Technicians adjust an instrument with its lid open and the power on. This guard keeps a 12 mm test finger off the mains parts on the rear wall. Coordinates: x right and z up, seen from the front, in mm; depth counts from the wall's inner face.

- Inlet: x 31 to 62, z 12 to 48, 30.5 deep. Switch: x 3 to 17, z 11.5 to 51.5, 15 deep.
- Four M3 posts at (−7, 59), (66, 59), (27, 15) and (66, 15) hold the guard between washers, its back at depth 35.8.
- The floor lies at z = 3.5 and the right-hand wall at x = 74.7. Left and top are open.
- A transformer stands left of x = −27. Its sleeved leads come in along the floor.
- A circuit board stands 8.8 in front, so the guard must insulate and resist flame.

600 a year, at up to 50 °C.

Floor and right-hand wall already close two sides, so the guard needs only a front panel and two folded flaps, on top and at the left. I cut it with a steel-rule die from 1 mm flame-retardant polycarbonate and bend it with a 2 mm inside radius. At this volume a moulded hood would not repay its mould.

The panel runs from x = −14 to 73 and from z = 5 to 66, which leaves gaps of 1.7 mm at the wall and 1.5 mm at the floor. Both flaps reach back 34 mm and stop 1.8 mm short of the rear wall, so the posts and not the flaps set the depth. The inlet's terminals end 5.3 mm behind the panel.

The left flap starts at z = 14. That leaves a gate 10.5 mm high over the floor for the transformer's leads, still too low for the finger. At the top left corner the flaps are cut short so that both can fold; the opening there is under 6 mm. Holes of 3.4 mm let the M3 threads through to the posts.

The part in CadQuery (millimetres):

```python
"""Mains guard. A hood over inlet and selector; the transformer's leads pass under its side.

Drawn lying on its back: x is as on the rear wall, y is the height called z there.
Here z = 0 is the panel's back, at depth 35.8, and z points to the front.
"""

import cadquery as cq

CLEAR = {3: 3.4, 4: 4.5}  # clearance holes
POSTS = [(-7, 59), (66, 59), (27, 15), (66, 15)]  # x and z on the rear wall
GUARD_X, GUARD_Z, GUARD_T, GUARD_R, GUARD_DEEP, GUARD_GATE = (-14, 73), (5, 66), 1, 2, 34, 9  # no finger passes the gate

(left, right), (low, high) = GUARD_X, GUARD_Z
guard = cq.Workplane("XY", origin=(left, low, 0)).box(right - left, high - low, GUARD_T, centered=False)
for edge, length in ((cq.Plane((right, high, 0), (0, 1, 0), (1, 0, 0)), left - right + GUARD_T),
                     (cq.Plane((left, low + GUARD_GATE, 0), (-1, 0, 0), (0, 1, 0)), high - low - GUARD_GATE - GUARD_T)):
    side = (
        cq.Workplane(edge)
        .lineTo(GUARD_T, 0)
        .tangentArcPoint((GUARD_T + GUARD_R, -GUARD_R), relative=False)
        .lineTo(GUARD_T + GUARD_R, -GUARD_DEEP)
        .lineTo(2 * GUARD_T + GUARD_R, -GUARD_DEEP)
        .lineTo(2 * GUARD_T + GUARD_R, -GUARD_R)
        .tangentArcPoint((GUARD_T, GUARD_T), relative=False)
        .lineTo(0, GUARD_T)
        .close()
        .extrude(length)
    )
    guard = guard.union(side)
guard = guard.faces(">Z").workplane(origin=(0, 0, 0)).pushPoints(POSTS).hole(CLEAR[3])

result = guard
```
